A satellite antenna has to stand out to the side of a drone's body with a clear view of the sky. Design its support.

The datum is the midpoint between two M3 screw positions, 30 mm apart, on the frame's flat top:
- The housing's edge runs 6 mm inboard.
- The frame's edge is 5 mm outboard.
- The antenna's axis is 39 mm outboard and its base 30 mm up.

The antenna is 27 mm across and 58 mm tall, and weighs 22 g. It has two M2.5 threads 19 mm apart, in line with the frame's edge, and a lead from the middle of its base. The lead's plug needs a 10 mm passage. Allow for 10 g of vibration, and for rain. 300 a year are needed.

At 300 a year a folded strip is the cheapest way to step up and out, so this is a Z in 2 mm aluminium 5052, laser-cut and bent twice. That alloy takes the 2 mm inside radius.

The foot starts 5 mm inboard of the screws, 1 mm clear of the housing. The upright stands 8 mm outboard, past the frame's edge, which leaves room for the screw heads beside the bend.

Foot and upright are 38 mm wide. The top narrows to a 28 mm round seat, just larger than the antenna. It has the 10 mm hole for the plug and two 2.9 mm screw holes.

At 10 g the antenna pulls 2.2 N. Its middle is 39 mm out and 59 mm up from the screws, so the lever is at most 71 mm. That is 156 N mm, or about 8 MPa across the foot's screw holes, so stiffness and handling set the thickness.

The part in build123d (millimetres):

```python
"""Antenna bracket. A Z of sheet on the upper plate; x from the aircraft's centre."""

import math
from build123d import *

CLEAR = {2.5: 2.9, 3: 3.4, 4: 4.5}
COAX_HOLE = 10
ROOT_R = 140
ROOT_W = 38
ROOT_SCREWS = [(x, y) for x in (1, 33) for y in (-15, 15)]
MAST_R, MAST_H, MAST_T, MAST_FOOT, MAST_WEB, MAST_TIP = 212, 30, 2, 168, 181, 28
ANTENNA_SCREW = 9.5


def mirrored(points):
    """A whole outline from its half on the +y side."""
    return [(x, -y) for x, y in points] + list(points)[::-1]


def bracket_plan():
    with BuildSketch() as plan:
        Polygon(*mirrored(((MAST_FOOT, ROOT_W / 2), (MAST_WEB + 4 * MAST_T, ROOT_W / 2), (MAST_R, MAST_TIP / 2))), align=None)
        with Locations((MAST_R, 0)):
            Circle(MAST_TIP / 2)
            Circle(COAX_HOLE / 2, mode=Mode.SUBTRACT)
            with Locations((0, -ANTENNA_SCREW), (0, ANTENNA_SCREW)):
                Circle(CLEAR[2.5] / 2, mode=Mode.SUBTRACT)
        with Locations(*[(ROOT_R + x, y) for x, y in ROOT_SCREWS[2:]]):
            Circle(CLEAR[3] / 2, mode=Mode.SUBTRACT)
    return plan.sketch


with BuildPart() as bracket:
    with BuildSketch(Plane.XZ) as side:
        Polygon((MAST_FOOT, 0), (MAST_WEB + MAST_T, 0), (MAST_WEB + MAST_T, MAST_H - MAST_T), (MAST_R + MAST_TIP, MAST_H - MAST_T),
                (MAST_R + MAST_TIP, MAST_H), (MAST_WEB, MAST_H), (MAST_WEB, MAST_T), (MAST_FOOT, MAST_T), align=None)
        for radius, corners in ((MAST_T, ((MAST_WEB, MAST_T), (MAST_WEB + MAST_T, MAST_H - MAST_T))), (2 * MAST_T, ((MAST_WEB + MAST_T, 0), (MAST_WEB, MAST_H)))):
            fillet([v for v in side.vertices() if any(math.dist((v.X, v.Y), p) < 1e-4 for p in corners)], radius)
    extrude(amount=ROOT_W / 2, both=True)
    with BuildSketch():
        add(bracket_plan())
    extrude(amount=MAST_H, mode=Mode.INTERSECT)

result = bracket.part
```
